Please design the plate that carries a print head along a ladder-shaped arm. Datum: the nozzle's position along the arm, and the lower chord's axis. The chords are 50.8 mm tubes, the upper one 320 mm above the lower. The plate's inner face stands 29.75 mm beside their plane. Three grooved rollers run on them, on M10 axles: two above the upper chord at 365.4 mm, 75 mm to each side, and one below the lower chord at −45.4 mm, which must be adjustable to take up play. The head's gear case bolts on below 490 mm, with M6 threads at ±16 mm, 447 and 478 mm high; a wider plate lies on the case from 490 mm. A drive belt is clamped at 160 mm, pulling 480 N at most. End buffers, 25 mm across, meet the plate 38 mm up, 50 mm to each side. A cable chain's bracket goes on at the top rear, and a cover in front below. The full head weighs 44 kg, 110 mm beside the chords' plane. Twenty a year, used in wet grit.

Everything bolts to one flat face, so this is a plate: 6061-T6, 9.53 mm thick, laser-cut, with its threads drilled and tapped in a jig.

The head hangs off to the side and bends the plate by 432 N × 0.11 m = 47.5 N m. Over the 100 mm wide body that is 47,500 / 1,514 = 31 MPa, so the thickness is ample. The buffers fix that 100 mm width; only near the upper rollers does the plate widen to 210 mm. At the rear the wing runs on to the top, to take three M6 screws of the chain's bracket. The top edge stops at 489 mm, 1 mm under the head's wider plate.

The lower axle sits in an upright slot. An M5 screw through the plate's bottom edge pushes it up against the chord. The slot's upper end lies at −36.7 mm, so the axle can rise 3.7 mm above −45.4 mm; an arm welded 1 mm too narrow still leaves 2.7 mm for worn rollers. With its end 3 mm lower, the slot would let the axle rise only 0.7 mm, which either of them uses up. Four 5.5 mm holes take the belt's clamp, and four M5 threads the cover's spacers.

The part in CadQuery (millimetres):

```python
"""Carriage plate. X along the arm from the nozzle, Y up from the lower chord's axis; z = 0 is the inner face, 29.75 mm beside the chords' plane, and Z points away from them."""

import cadquery as cq

CLEAR = {3: 3.4, 4: 4.5, 5: 5.5, 6: 6.6, 8: 9, 10: 11, 12: 13.5, 16: 18}
CHORD_D = 50.8
TRUSS = 320
BELT_Z = TRUSS / 2
PLATE_T = 9.53
PLATE_HALF = 50
PLATE_WING = 105
PLATE_FOOT = -76
ROLLER_R = 20
ROLLER_X = 75
ROLLER_Z = ROLLER_R + CHORD_D / 2
ROLLERS = [(-ROLLER_X, TRUSS + ROLLER_Z), (ROLLER_X, TRUSS + ROLLER_Z), (0, -ROLLER_Z)]
ROLLER_SLOT = 9
ROLLER_TAKE_UP = 3  # more slot above the lower axle, for worn rollers or a narrow arm
CLAMP_SCREWS = (60, 44)
HEAD_Z = 490
CASE_BACK_SCREWS = [(x, z) for x in (-16, 16) for z in (-12, -43)]
COVER_POSTS = [(x, z) for x in (-34, 34) for z in (-20, 105)]  # the cover's spacers, low enough for the head's lower parts to slide down and off
BRACKET_SCREWS = [(-92, 468), (-64, 468), (-78, 450)]


def about(centre, spots):
    return [(centre[0] + x, centre[1] + y) for x, y in spots]


CLAMP_SPOTS = [(x * CLAMP_SCREWS[0] / 2, y * CLAMP_SCREWS[1] / 2) for x in (-1, 1) for y in (-1, 1)]

carriage = (
    cq.Workplane("XY")
    .polyline([(-PLATE_HALF, PLATE_FOOT), (PLATE_HALF, PLATE_FOOT), (PLATE_HALF, 270), (PLATE_WING, 345), (PLATE_WING, 395), (PLATE_HALF, 440), (PLATE_HALF, HEAD_Z - 1),
               (-PLATE_WING, HEAD_Z - 1), (-PLATE_WING, 345), (-PLATE_HALF, 270)])
    .close()
    .extrude(PLATE_T)
    .edges("|Z")
    .fillet(8)
)

for spots, d in (
    (ROLLERS[:2], 10.2),
    (about((0, HEAD_Z), CASE_BACK_SCREWS), CLEAR[6]),
    (about((0, BELT_Z), CLAMP_SPOTS), CLEAR[5]),
    (COVER_POSTS, 5),
    (BRACKET_SCREWS, 6),
):
    carriage = carriage.faces(">Z").workplane(origin=(0, 0, 0)).pushPoints(spots).hole(d)

slot = (
    cq.Workplane("XY")
    .center(0, -ROLLER_Z + (ROLLER_TAKE_UP - ROLLER_SLOT) / 2)
    .slot2D(ROLLER_SLOT + ROLLER_TAKE_UP + 1 + 10.4, 10.4, 90)
    .extrude(PLATE_T)
)
bore = (
    cq.Workplane("XZ", origin=(0, PLATE_FOOT, PLATE_T / 2))
    .circle(5 / 2)
    .extrude(PLATE_FOOT + ROLLER_Z + ROLLER_SLOT)
)

result = carriage.cut(slot).cut(bore)
```
